Behind the wheelchair's seat, each of two uprights ends in a curved section that an attendant holds. One shape for both sides.

Datum: the middle of its lower end, with up along the upright, which leans back 6°, and "back" square to it. The lower end is fixed for good to a spigot of 20.8 mm diameter, which reaches 35 mm up inside. Its shoulder is 23 mm across.

A cross bar joins the two sections. Its axis passes 100 mm up and 135 mm back, and its ends meet the inner sides of both sections. An M6 screw from outside holds each end. A hand grip with a 25.3 mm bore, 106 mm deep, slides over the rear end and must sit on a straight length.

The bar may be pushed with 500 N, half on each side. Twenty a year.

The grip needs a straight length of 25 mm diameter, and the spigot a bore of about 21 mm. A 25 × 2 mm tube gives both. I choose S355, since the piece is welded.

One 90° bend on a 50 mm radius, 100 mm up, turns the tube to the rear. It ends 168 mm back, so 118 mm are straight: enough for the grip's 106 mm, with 12 mm left before the bend. Below the bend 50 mm stay straight, which takes in the spigot's 35 mm.

A 6.6 mm hole runs through both walls, 135 mm back, for the cross bar's screw. It is drilled in a jig after bending, so that it is square to the plane of the bend and the bar sits straight.

The push bends the lower end with 250 N × 85 mm = 21 N m, only 28 MPa. A plug weld holds the spigot, and through a closed wall it could not reach it. So a 10 mm hole runs through the front wall only, 17 mm up, about the middle of the spigot's 35 mm; the weld fills it and is ground flush.

The tube is powder coated after welding, with the spigot's free end masked: that end slides into the upright's 21 mm bore with only 0.2 mm of play, which the coat would use up.

The part in CadQuery (millimetres):

```python
"""Cane top. The middle of its lower end lies at z = 460; z is up and y is back."""

import cadquery as cq

CLEAR = {2.2: 2.6, 2.5: 3, 2.9: 3.4, 3: 3.4, 4: 4.5, 5: 5.5, 6: 6.6, 8: 9}

WALL = 2
TUBE_D = 25
CANE_RISE = 560
CANE_REACH = 168
BEND_R = 50
CANE_SEAM = (458, 460)
CANE_PATH = (
    cq.Workplane("YZ")
    .moveTo(0, CANE_SEAM[1])
    .lineTo(0, CANE_RISE - BEND_R)
    .tangentArcPoint((BEND_R, CANE_RISE), relative=False)
    .lineTo(CANE_REACH, CANE_RISE)
)
BAR_AT = 135
BAR_HOLE = (
    cq.Workplane("YZ", origin=(0, BAR_AT, CANE_RISE))
    .circle(CLEAR[6] / 2)
    .extrude(TUBE_D, both=True)
)
# through the front wall only, for the plug weld that holds the spigot
WELD_HOLE = (
    cq.Workplane("XZ", origin=(0, 0, CANE_SEAM[1] + 17))
    .circle(10 / 2)
    .extrude(TUBE_D)
)

top = (
    cq.Workplane("XY", origin=(0, 0, CANE_SEAM[1]))
    .circle(TUBE_D / 2)
    .circle(TUBE_D / 2 - WALL)
    .sweep(CANE_PATH)
    .cut(BAR_HOLE)
    .cut(WELD_HOLE)
)

result = top
```
